- Hangs a drive wheel's gear unit and motor, on one axle, under a vehicle rail. 400 a year.
- Datum: the axle, and the gear unit's mounting face (station 0). The motor's shoulder bears at station 67.5. Places (right, up) and angles (from the right, anticlockwise) are seen from the motor side.
- Rail face: 89 mm above the axle. Four M12 screws from above, 160 x 45 mm (45 along the axle), and two 10 mm pins 160 mm apart, all centred on station 33.75.
- Gear unit: 150 mm flange, 116 mm spigot 23 long. Eight M8 x 80 screws enter from the motor side on a 134 mm circle, the first 25° above horizontal. A 5 mm dowel stands out 9 mm, 67 above the axle.
- Motor: 116 mm spigot from 26.5 to 30, then a 115.7 mm nose; four M5 screws at (35, 56) and quarter turns.
- Gear unit and motor each carry an O-ring that seals in the bore, at stations 4 to 6.7 and 62 to 64.7.
- Gear and motor must share one centre.
- Load: 7,850 N upward at station -49; 1,570 N along the axle, 110 mm below it; 225 N m about the axle, from a thrust of 2,045 N across it, 110 mm below.
- At most 3.5 kg; nothing lower than 100 mm under the axle.

Gear and motor must share a centre, so one 116 mm bore runs straight through and takes both spigots. It is finished on a lathe after the outline is milled from plate.

6061-T6 gives about 2.8 kg; iron would weigh 7.5. The load presses the top against the rail, but with the side force it also tilts the part about its front edge. That pulls the two rear M12 screws with (7,850 × 49 + 1,570 × 199) / 56 / 2 = 6.2 kN each. Their threads are 24 deep, twice the diameter, because they are cut in aluminium. The thrust can't tip the part sideways: it turns with 2,045 × 199 = 407 N m about the rail face, and the load holds with 7,850 × 100 = 785 N m.

The top is relieved by 1 mm over the middle 100 mm, so two end pads seat on the rail. Ears 42 high hold the threads.

The M8 heads sink into 14 mm counterbores 9 mm deep, 1 mm below the motor's seat, with 2 mm left to the bore. Below, two vee faces lie 75 mm from the axle, level with the gear flange, and end in a flat 98 mm down.

The part in CadQuery (millimetres):

```python
"""Bracket. The axle is the z axis, with station 0 at z = 0 and the motor toward +z; y is up."""

import math
import cadquery as cq

PITCH = {2: 0.4, 3: 0.5, 4: 0.7, 5: 0.8, 8: 1.25, 12: 1.75}
TAP_DRILL = {2: 1.6, 3: 2.5, 4: 3.3, 5: 4.2, 8: 6.8, 12: 10.2}
CLEARANCE = {2: 2.2, 3: 3.4, 4: 4.5, 5: 5.5, 8: 9}
DRILL_POINT = 140
EDGE, LEAD_IN = 0.5, 1
DOWEL_PLAY = 0.1
REDUCER_BOLT_R = 67
REDUCER_BOLTS = 8
REDUCER_BOLT = 8
REDUCER_BOLT_ANGLE = 25
REDUCER_SINK_D, REDUCER_SINK = 14, 9
CLOCK_DOWEL_D = 5
CLOCK_DOWEL_DEPTH = 10
BORE_R = 58  # through the bracket: it centres the gear unit and the motor
BRACKET_T, BRACKET_TOP, BRACKET_LENGTH, EAR_HEIGHT, EAR_EDGE, EAR_FILLET = 67.5, 89, 200, 42, 3, 8.5
BRACKET_WIDTH, BRACKET_BOTTOM, VEE_ANGLE, VEE_DISTANCE, VEE_BLEND = 160, 98, 50, 75, 20
TOP_RELIEF_WIDTH, TOP_RELIEF_DEPTH = 100, 1
CHASSIS_SPAN, CHASSIS_ROWS, CHASSIS_BOLT, CHASSIS_THREAD = 160, 45, 12, 24  # the chassis face: four M12, two 10 H7
LOCATING_D, LOCATING_DEPTH = 10, 12
TIE_AT, TIES, TIE_SCREW, TIE_THREAD = (35, 56), 4, 5, 12.5


def around(radius, count, start=0):
    """Evenly spaced places on a circle."""
    return [(radius * math.cos(a), radius * math.sin(a)) for a in (math.radians(start + 360 * k / count) for k in range(count))]


REDUCER_BOLT_AT = around(REDUCER_BOLT_R, REDUCER_BOLTS, REDUCER_BOLT_ANGLE)
CLOCK_DOWEL_AT = [(0, REDUCER_BOLT_R)]
TIE_SCREW_AT = around(math.hypot(*TIE_AT), TIES, math.degrees(math.atan2(TIE_AT[1], TIE_AT[0])))
CHASSIS_BOLT_AT = [((BRACKET_T + i * CHASSIS_ROWS) / 2, j * CHASSIS_SPAN / 2) for i, j in ((1, 1), (-1, 1), (-1, -1), (1, -1))]
LOCATING_AT = [(BRACKET_T / 2, j * CHASSIS_SPAN / 2) for j in (1, -1)]


def top_face(height, station=0):
    """A face that looks up; its x runs along the axle."""
    return cq.Workplane(cq.Plane(origin=(0, height, station), xDir=(0, 0, 1), normal=(0, 1, 0)))


def half_section(outside, inside=None):
    """The section to revolve; without an inside it reaches the axis."""
    corners = [*outside, *reversed(inside if inside is not None else [(0, outside[0][1]), (0, outside[-1][1])])]
    return cq.Workplane("XZ").polyline(corners).close()


def turned(section):
    """The section revolved about the z axis."""
    return section.revolve(360, (0, 0, 0), (0, 1, 0))


def placed(hole, face, places):
    """Copies of a hole at places on a face."""
    return face.pushPoints(places).eachpoint(lambda place: hole.val().moved(place), True)


def mouth(diameter):
    """Chamfer at the mouth of a tapped or reamed hole."""
    return 0.2 if diameter < 3 else 0.3 if diameter < 5 else 0.5 if diameter < 10 else 0.8


def point_length(diameter):
    return diameter / 2 / math.tan(math.radians(DRILL_POINT / 2))


def drilled_depth(thread, depth):
    return depth + 3 * PITCH[thread]


def tapped_hole(thread, depth):
    """A blind tapped hole from z = 0 downward, with its chamfer and the drill's point."""
    core, deep, edge = TAP_DRILL[thread], drilled_depth(thread, depth), mouth(thread)
    return turned(half_section(
        [(core / 2, -deep), (core / 2, -depth), (thread / 2, -depth), (thread / 2, -edge), (thread / 2 + edge, 0)],
        [(0, -deep - point_length(core)), (0, 0)],
    ))


def ream_drill(diameter):
    return round(diameter, 1) - 0.2


def reamed_hole(diameter, depth):
    """A blind reamed hole from z = 0 downward; the drill goes 1 deeper."""
    core, edge = ream_drill(diameter), mouth(diameter)
    return turned(half_section(
        [(core / 2, -depth - 1), (core / 2, -depth), (diameter / 2, -depth), (diameter / 2, -edge), (diameter / 2 + edge, 0)],
        [(0, -depth - 1 - point_length(core)), (0, 0)],
    ))


def bracket_blank():
    sine, cosine = math.sin(math.radians(VEE_ANGLE)), math.cos(math.radians(VEE_ANGLE))
    ear, knee = BRACKET_TOP - EAR_HEIGHT, (BRACKET_WIDTH / 2 * sine - VEE_DISTANCE) / cosine
    side = [((VEE_DISTANCE - BRACKET_BOTTOM * cosine) / sine, -BRACKET_BOTTOM), (BRACKET_WIDTH / 2, knee), (BRACKET_WIDTH / 2, ear), (BRACKET_LENGTH / 2, ear), (BRACKET_LENGTH / 2, BRACKET_TOP)]
    blank = cq.Workplane("XY").polyline([*side, *[(-x, y) for x, y in reversed(side)]]).close().extrude(BRACKET_T)
    for (x, y), radius in zip(side[1:4], (VEE_BLEND, EAR_FILLET, EAR_EDGE)):
        blank = (
            blank.edges("|Z")
            .filter(lambda e: math.hypot(abs(e.Center().x) - x, e.Center().y - y) < 0.01)
            .fillet(radius)
        )
    return blank


bracket = bracket_blank().faces("|Z").edges().chamfer(EDGE)
bracket = bracket.cut(turned(half_section([(BORE_R + LEAD_IN, 0), (BORE_R, LEAD_IN), (BORE_R, BRACKET_T - LEAD_IN), (BORE_R + LEAD_IN, BRACKET_T)])))
# only the two end pads touch the chassis
bracket = bracket.cut(top_face(BRACKET_TOP, BRACKET_T / 2).rect(BRACKET_T, TOP_RELIEF_WIDTH).extrude(-TOP_RELIEF_DEPTH))
bracket = bracket.cut(placed(tapped_hole(CHASSIS_BOLT, CHASSIS_THREAD), top_face(BRACKET_TOP), CHASSIS_BOLT_AT))
bracket = bracket.cut(placed(reamed_hole(LOCATING_D, LOCATING_DEPTH), top_face(BRACKET_TOP), LOCATING_AT))

motor_face = cq.Workplane("XY", origin=(0, 0, BRACKET_T))
bracket = (
    bracket.copyWorkplane(motor_face)
    .pushPoints(REDUCER_BOLT_AT)
    .cboreHole(CLEARANCE[REDUCER_BOLT], REDUCER_SINK_D, REDUCER_SINK)
)
bracket = bracket.cut(placed(tapped_hole(TIE_SCREW, TIE_THREAD), motor_face, TIE_SCREW_AT))

clock_dowel_hole = reamed_hole(CLOCK_DOWEL_D + DOWEL_PLAY, CLOCK_DOWEL_DEPTH).rotate((0, 0, 0), (1, 0, 0), 180)
bracket = bracket.cut(placed(clock_dowel_hole, cq.Workplane("XY"), CLOCK_DOWEL_AT))

result = bracket
```
